This insulator holds nine pins in a motor's metal connector hood. Datum: the floor of the hood's bore, distances in mm towards the plug.
- Bore 13.2; groove 14.0 across, from 0 to 0.8. Behind the floor is the leads' way, 11.6 across but closed from 2.9 below the axis downward, and by a tongue 9 wide from 0.6 below it, with a slot on top 1.7 wide, 2.2 deep, up to 6.15 from the axis.
- Pins: one central, eight on a 7.8 circle, the first 22.5 degrees off the top. Each is 1.0 thick, tip at 22.0, collar at 11.8. A 1.92 barb lies ahead of the collar, a 2.1 x 4.8 barrel behind.
- The plug's metal shell starts at 6.5, bore at least 11.5. Its insulator's face is at 14.7, with wells 2.36 wide and 3.5 deep, but 1.5 at the earth, 22.5 degrees left of the top seen from the plug.
- 480 V; at least 5 along surfaces from a phase to the next circuit at the mating face.
- Fitted from the plug's side, without tools. 20,000 a year.

Neighbouring pins are only 2.0 mm apart in a straight line, so the surface has to be folded. Each pin stands in a tower 2.16 mm across that enters its well. Between phases the path becomes 3.5 + 0.8 + 3.5 = 7.8 mm. To the earth, whose tower is 1.5 high, it is 5.8.

That much detail means moulding, in a flame-retardant polyamide that is tough enough for catches. A hollow skirt, 0.7 mm thick, stands on the hood's floor and leaves room for the leads. Slits free two tongues in it, 3 mm wide, whose barbs spring into the groove. A tab 1.6 mm wide enters the slot and clocks the insert.

Ahead of the skirt a nose of 11.4 mm goes inside the plug's shell.

Only a 1.85 mm bore grips each pin, at its barb. Barrel and pin have 0.2 mm of play, so pins can lean to meet their sockets. A flat 0.4 mm deep keeps the gate's mark off the hood's bore.

The model, in CadQuery:

```python
"""Pin insert. A skirt that snaps into the hood, a nose that the plug's shell goes over, and a tower round each pin.

Z runs towards the plug, Y is up. The floor of the hood's bore, the brief's datum, lies at Z = 17.5."""

import math
import cadquery as cq

SHUT_OFF = 3
NOSE_D = 16.2
HOOD_BORE = 13.2
HOOD_FLOOR = 17.5
SHELL_TIP = 24
SHELL_BORE = 11.5
PIN_INSERT_Z = 21.5
MATING_Z = 32
INSERT_PLAY = 0.1
SKIRT_T, SNAP_W, SNAP_BARB, SNAP_GROOVE, INSERT_TAB = 0.7, 3, 0.35, 0.8, (1.6, 6.05, 2)  # the pin insert's catches; tab: width, top, length
TOWER_D = 2.16
TOWER_H = 3.5
EARTH_LEAD = 2
FACE_WALL = 0.8
CHAMBER = 3
CAVITY_D = 1.85
TOWER_BORE = 1.2
CHAMBER_D = 2.3
GATE_FLAT = 0.4  # depth of the flat that keeps the gate's vestige off the hood's bore
CONTACTS, CONTACT_CIRCLE, EARTH_CONTACT = 9, 7.8, 3  # round the circle U, V, W, earth, two data and two brake; the data's screen in the middle
CRIMP_L = 4.8
CONTACT_ANGLES = [(k - 0.5) * 360 / (CONTACTS - 1) for k in range(CONTACTS - 1)]


def slope(length, degrees):
    return length * math.tan(math.radians(degrees))


def polar(radius, degrees):
    return radius * math.cos(math.radians(degrees)), radius * math.sin(math.radians(degrees))


def half_section(points):
    """The section of a round piece from (diameter, z) points."""
    return cq.Workplane("XZ").polyline([(d / 2, z) for d, z in points]).close()


def side_view(points):
    """A sketch of (y, z) points, to be extruded along X."""
    return cq.Workplane("YZ").polyline(points).close()


def drafted_block(width, height, length, degrees):
    """A block that hangs from PIN_INSERT_Z and narrows downwards by the draft angle."""
    draft = 2 * slope(length, degrees)
    return (
        cq.Workplane("XY", origin=(0, 0, PIN_INSERT_Z - length))
        .rect(width - draft, height - draft)
        .workplane(offset=length)
        .rect(width, height)
        .loft()
    )


SHELL_D = HOOD_BORE - INSERT_PLAY
TOWERS = [TOWER_H - EARTH_LEAD * (k == EARTH_CONTACT) for k in range(CONTACTS)]
PIN_COLLAR = PIN_INSERT_Z + CHAMBER + CRIMP_L
SNAP_Z, PIN_BAND_END = HOOD_FLOOR + SNAP_GROOVE - 0.05, SHELL_TIP - 0.2
PIN_FLAT = SHELL_D / 2 - GATE_FLAT


def contact_places():
    return [*[polar(CONTACT_CIRCLE / 2, a) for a in CONTACT_ANGLES], (0, 0)]


def cavity(rear, collar, front, hole):
    """A contact's room, from the insert's rear: the chamber of its barrel, and the bore in which its barb bites."""
    return [(0, rear), (CHAMBER_D + 2 * slope(abs(rear - collar), 0.55), rear), (CHAMBER_D, collar), (CAVITY_D, collar),
            (CAVITY_D - 2 * slope(abs(collar - front), 0.55), front), (hole, front)]


def snap_slits():
    """Four slits free the two catches in the pin insert's skirt."""
    slit = drafted_block(3, 1, PIN_INSERT_Z - HOOD_FLOOR, -SHUT_OFF).val()
    return (
        cq.Workplane("XY")
        .rarray(SHELL_D - 2, SNAP_W + 1, 2, 2)
        .eachpoint(lambda loc: slit.moved(loc), useLocalCoordinates=True)
    )


band, nose, skirt = SHELL_D - 2 * slope(PIN_BAND_END - SNAP_Z, 0.55), SHELL_BORE - INSERT_PLAY, SHELL_D - 2 * SKIRT_T
(width, top, length), front = INSERT_TAB, MATING_Z - FACE_WALL / 2

pin_insert = half_section([
    (0, PIN_INSERT_Z), (skirt - 0.1, PIN_INSERT_Z), (skirt, HOOD_FLOOR), (SHELL_D - 0.2, HOOD_FLOOR),
    (SHELL_D, SNAP_Z), (band, PIN_BAND_END), (nose, PIN_BAND_END),
    (nose - 2 * slope(MATING_Z - PIN_BAND_END, 0.55), MATING_Z - 0.3), (nose - 0.7, MATING_Z), (0, MATING_Z),
]).revolve()

barbs = (
    half_section([(SHELL_D - 0.4, HOOD_FLOOR), (SHELL_D - 0.2, HOOD_FLOOR), (HOOD_BORE + 2 * SNAP_BARB, SNAP_Z), (SHELL_D - 0.4, SNAP_Z)])
    .revolve()
    .intersect(cq.Workplane("XY").box(NOSE_D, SNAP_W, PIN_INSERT_Z, centered=(True, True, False)))
)
pin_insert = pin_insert.union(barbs).cut(snap_slits())

# wall behind the flat
wall = side_view([
    (0.2 - PIN_FLAT, HOOD_FLOOR), (SKIRT_T - PIN_FLAT, HOOD_FLOOR),
    (SKIRT_T + 0.05 - PIN_FLAT, PIN_INSERT_Z), (0.2 - PIN_FLAT, PIN_INSERT_Z),
]).extrude(2.3, both=True)
flat = side_view([
    (-SHELL_D, HOOD_FLOOR), (-PIN_FLAT, HOOD_FLOOR), (-PIN_FLAT, SNAP_Z),
    ((SHELL_D - band) / 2 - PIN_FLAT, PIN_BAND_END), (-SHELL_D, PIN_BAND_END),
]).extrude(SHELL_D, both=True)
pin_insert = pin_insert.union(wall).cut(flat)

# tab, which clocks it
tab = drafted_block(width + 0.1, 1, PIN_INSERT_Z - HOOD_FLOOR + length, 0.6)
pin_insert = pin_insert.union(tab.translate((0, top + 0.05 - 0.5, 0)))

for (x, y), tower in zip(contact_places(), TOWERS):
    post = half_section([
        (0, MATING_Z), (TOWER_D, MATING_Z), (TOWER_D - 2 * slope(tower, 0.55), MATING_Z + tower - 0.3),
        (TOWER_D - 0.5, MATING_Z + tower), (0, MATING_Z + tower),
    ]).revolve()
    room = half_section([
        *cavity(PIN_INSERT_Z, PIN_COLLAR, front, TOWER_BORE + 0.08),
        (TOWER_BORE, MATING_Z + tower), (0, MATING_Z + tower),
    ]).revolve()
    pin_insert = pin_insert.union(post.translate((x, y, 0))).cut(room.translate((x, y, 0)))

result = pin_insert
```
